Design the fixed pin on which a toy carriage's wooden wheel turns. Zero is the chassis side; outward is positive.

- The wheel has a 3.3 mm bore through a 3.8 mm web. Outside the web is a recess, 9.5 mm across and 1.2 mm deep. The wheel needs 0.6 mm of end play.
- The chassis is beech, 20 mm wide, with a 2.5 mm hole straight through across the grain. An identical pin enters from the far side, so stay short of 10 mm deep.
- Nothing may reach beyond 7 mm outward, and the outer end must be smooth to small fingers.
- The wheel loads the pin with up to 100 N across, anywhere along its bore. A safety pull on the wheel's rim levers outward on the pin with up to 149 N.
- It gets chewed and wiped damp.

Yearly need: 80,000.

At 80,000 a year I cold head the pin from C10C steel, roll its rings, polish it in a barrel and nickel plate it against damp.

The head is 8.7 mm across. With the bore's play taken up it still clears the recess wall by 0.25 mm. It is 1.5 mm high, almost flat, with a 1 mm rounded rim, and ends at 5.9 mm.

The 3 mm shank is 14 mm long. The first 4.4 mm is a smooth journal, which gives the end play. The other 9.6 mm is in the wood and stops 0.4 mm short of the middle, so opposite pins don't meet. Four square-edged rings near the tip let the wood close in behind them. The 2.6 mm core between them is tight in the hole too, and a tapered tip leads in.

Where the shank enters the wood, 100 N across gives about 100 × 4.4 / 2.65 = 166 MPa. The first groove, 1.8 mm deeper, is the weak spot: if the wood in front of it yields, its 2.6 mm core sees up to 100 × 6.2 / 1.73 = 358 MPa. That is near the yield point of cold-drawn C10C, and above that of annealed wire. Yet the wire must be annealed, as hard wire would split when headed to 2.9 times its width, so the groove relies on the hardening that it gets from rolling. The wood's hold under that load and the 149 N pull has to be tested, and so has the pin's bending at that groove. If it bends there, the shank must be extruded from thicker annealed wire in the heading die, which hardens it right through.

CAD program (OpenSCAD, mm):

```openscad
/*
Axle pin. Smooth under the head, where the wheel runs; ringed where the chassis grips it.

z = 0 is the underside of the head, 4.4 outward of the chassis side; +z is outward.
*/

$fn = 96;

// over and between the rings; the core too is tight in its hole
SHANK_D = 3;
CORE_D = 2.6;
RINGS = 4;
RING_W = 0.4;
GROOVE_W = 1.3;
RING_PITCH = RING_W + GROOVE_W;
// lead-in
TIP_L = 1;
TIP_TAPER = 0.4;
HEAD_CORNER_R = 0.2;
PIN_HEAD_D = 8.7;
PIN_RIM_R = 1;
PIN_HEAD_H = 1.5;
PIN_DOME_H = 0.2;
PIN_L = 14; // opposite pins don't meet

// Points of an arc from angle a to angle b, without its start.
function arc(centre, r, a, b, steps = 24) = [
    for (i = [1:steps])
        let (t = a + (b - a) * i / steps)
        centre + r * [cos(t), sin(t)]
];

// Domed head on z = 0 and a pointed shank toward -z.
module headed_blank(length, head_d, head_h, dome_h, rim_r) {
    shank = SHANK_D / 2;
    head = head_d / 2;
    dome_r = (head^2 + dome_h^2) / (2 * dome_h);
    dome_z = head_h - dome_r; // centre of the dome's sphere
    rim_x = head - rim_r; // centre of the rim's rounding
    rim_z = dome_z + sqrt((dome_r - rim_r)^2 - rim_x^2);
    dome_edge = atan2(rim_z - dome_z, rim_x); // angle where the rim meets the dome

    rotate_extrude()
        polygon(concat(
            [
                [0, -length],
                [shank - TIP_TAPER, -length],
                [shank, TIP_L - length],
                [shank, -HEAD_CORNER_R]
            ],
            arc([shank + HEAD_CORNER_R, -HEAD_CORNER_R], HEAD_CORNER_R, 180, 90),
            [[head - HEAD_CORNER_R, 0]],
            arc([head - HEAD_CORNER_R, HEAD_CORNER_R], HEAD_CORNER_R, -90, 0),
            [[head, rim_z]],
            arc([rim_x, rim_z], rim_r, 0, dome_edge),
            arc([0, dome_z], dome_r, dome_edge, 90)
        ));
}

// z of each ring's back, where a groove begins.
function ring_backs(length) =
    [for (i = [0:RINGS - 1]) TIP_L + RING_W + i * RING_PITCH - length];

module grooves() {
    rotate_extrude()
        for (z = ring_backs(PIN_L))
            translate([CORE_D / 2, z])
                square([SHANK_D - CORE_D, GROOVE_W]);
}

difference() {
    headed_blank(PIN_L, PIN_HEAD_D, PIN_HEAD_H, PIN_DOME_H, PIN_RIM_R);
    grooves();
}
```
